- Clasps the upper ends of two divider legs, holds them on their pivot and drives the points apart. 50,000 a year.
- Datum: pivot axis. It bears in round notches of 1.25 mm radius in the legs' outer edges. Shut, these are 13.5 mm either side and 4.2 mm up; wide open, 10.3 mm and 9.8 mm.
- Opening torque on each leg: at least 0.25 N·m everywhere. If the squeeze ends, the tool falls apart.
- The legs are 2.5 mm thick; their tops reach 13.5 mm out and 17.2 mm up when shut.
- Spool flanges of 15.5 mm diameter lie against both leg faces.
- On top it carries a handle with an M4 stud. The stud's neck is 4.8 mm round with flats 4.1 mm apart, and must not turn.
- 30 N sideways, 30 mm above the top.
- 10,000 full strokes; damp air.

A C of spring steel strip reaches round the legs' tops and squeezes from outside. It is pierced and curled soft, then hardened and tempered to 48 HRC and blackened.

The outside radius is 18 mm, which clears the legs' tops by more than 3 mm. I curl it 20 degrees further than it sits, for an estimated 31 N wide open (31 x 9.8 = 0.30 N·m) and 95 N shut.

Bending is greatest at the crown, so the strip is 22 mm wide there and tapers to about 13 mm at the notches. With 1 mm thickness the net section beside the hole sees about 95 x 30 / (17.75 / 6) = 960 MPa, against a yield near 1450. The hole, 5.6 x 4.25 mm, holds the neck's flats, and its 1.8 mm corners keep cracks from starting. The life is still to be tested.

Each end has a 2.6 mm slot, 4.5 mm long, whose ears straddle the leg and stop short of the flanges.

The model, in FreeCAD:

```python
"""Bow spring, drawn as it sits with each leg 15.9 degrees from the middle, not in its free shape.

The origin is the bow's own centre, there 20.8 mm above the pivot axis; the crown is toward +y.
"""

import FreeCAD as App
import Part
from FreeCAD import Vector
from math import asin, cos, degrees, radians, sin, sqrt, tan

LEG_W = 12
LEG_T = 2.5
INNER = 1.5  # pivot to inner edge
OUTER = INNER + LEG_W
NOTCH, NOTCH_R = (OUTER, 4.3), 1.25  # the bow's end rocks in it
OPEN = 15.9  # each leg from the middle
BOW_R, BOW_T = 18, 1  # C75S, curled soft, then hardened and tempered to 48 HRC
BOW_W, BOW_TAPER = 22, 8.5  # width at the crown; each edge falls toward the ends at this angle
EAR_L, EAR_R = 4.5, 3  # two ears at each end straddle the leg
SLOT_W = LEG_T + 0.1
NECK_W = 4.1
EYE_L, EYE_W, EYE_R = 5.6, NECK_W + 0.15, 1.8


def turned(x, y, angle):
    """A point turned about the origin."""
    a = radians(angle)
    return x * cos(a) - y * sin(a), x * sin(a) + y * cos(a)


ROCK = turned(*NOTCH, OPEN)
BOW_MID = BOW_R - BOW_T / 2
BOW_ANGLE = 180 - degrees(asin(ROCK[0] / BOW_MID))  # from the crown to the notch, where the band runs out straight
SLOT_ROOT = sqrt(NOTCH_R**2 - (BOW_T / 2) ** 2)  # the slot's root bears on the notch's floor
BOW_END = SLOT_ROOT + EAR_L


def half_width(y):
    """Half the band's width at this height."""
    return BOW_W / 2 + (y - BOW_MID) * tan(radians(BOW_TAPER))


# the band, seen along its width
BOW_IN = BOW_R - BOW_T
out_x, out_y = turned(0, BOW_R, BOW_ANGLE)
out_end_x, out_end_y = turned(-BOW_END, BOW_R, BOW_ANGLE)
in_x, in_y = turned(0, BOW_IN, BOW_ANGLE)
in_end_x, in_end_y = turned(-BOW_END, BOW_IN, BOW_ANGLE)
profile = Part.Wire([
    Part.LineSegment(Vector(out_end_x, out_end_y, 0), Vector(out_x, out_y, 0)).toShape(),
    Part.Arc(Vector(out_x, out_y, 0), Vector(0, BOW_R, 0), Vector(-out_x, out_y, 0)).toShape(),
    Part.LineSegment(Vector(-out_x, out_y, 0), Vector(-out_end_x, out_end_y, 0)).toShape(),
    Part.LineSegment(Vector(-out_end_x, out_end_y, 0), Vector(-in_end_x, in_end_y, 0)).toShape(),
    Part.LineSegment(Vector(-in_end_x, in_end_y, 0), Vector(-in_x, in_y, 0)).toShape(),
    Part.Arc(Vector(-in_x, in_y, 0), Vector(0, BOW_IN, 0), Vector(in_x, in_y, 0)).toShape(),
    Part.LineSegment(Vector(in_x, in_y, 0), Vector(in_end_x, in_end_y, 0)).toShape(),
    Part.LineSegment(Vector(in_end_x, in_end_y, 0), Vector(out_end_x, out_end_y, 0)).toShape(),
])
band = Part.Face(profile).extrude(Vector(0, 0, BOW_W + 1))
band.translate(Vector(0, 0, -(BOW_W + 1) / 2))

# the tapered outline, seen from the side
low, high = -2 * BOW_R, 2 * BOW_R
outline = Part.Face(Part.makePolygon([
    Vector(-2 * BOW_R, low, -half_width(low)),
    Vector(-2 * BOW_R, high, -half_width(high)),
    Vector(-2 * BOW_R, high, half_width(high)),
    Vector(-2 * BOW_R, low, half_width(low)),
    Vector(-2 * BOW_R, low, -half_width(low)),
])).extrude(Vector(4 * BOW_R, 0, 0))

# only the ears' corner edges are as short as the band is thick
bow = band.common(outline)
bow = bow.makeFillet(EAR_R, [e for e in bow.Edges if e.Length < 2 * BOW_T])

slot = Part.makeBox(EAR_L, 2 * BOW_T, SLOT_W, Vector(-SLOT_ROOT - EAR_L, BOW_MID - BOW_T, -SLOT_W / 2))
slot.rotate(Vector(0, 0, 0), Vector(0, 0, 1), BOW_ANGLE)

eye = Part.makeBox(EYE_L, 2 * BOW_R, EYE_W, Vector(-EYE_L / 2, 0, -EYE_W / 2))
eye = eye.makeFillet(EYE_R, [e for e in eye.Edges if e.Length > BOW_R])

result = bow.cut(slot).cut(slot.rotated(Vector(0, 0, 0), Vector(0, 1, 0), 180)).cut(eye)
Part.show(result)
```
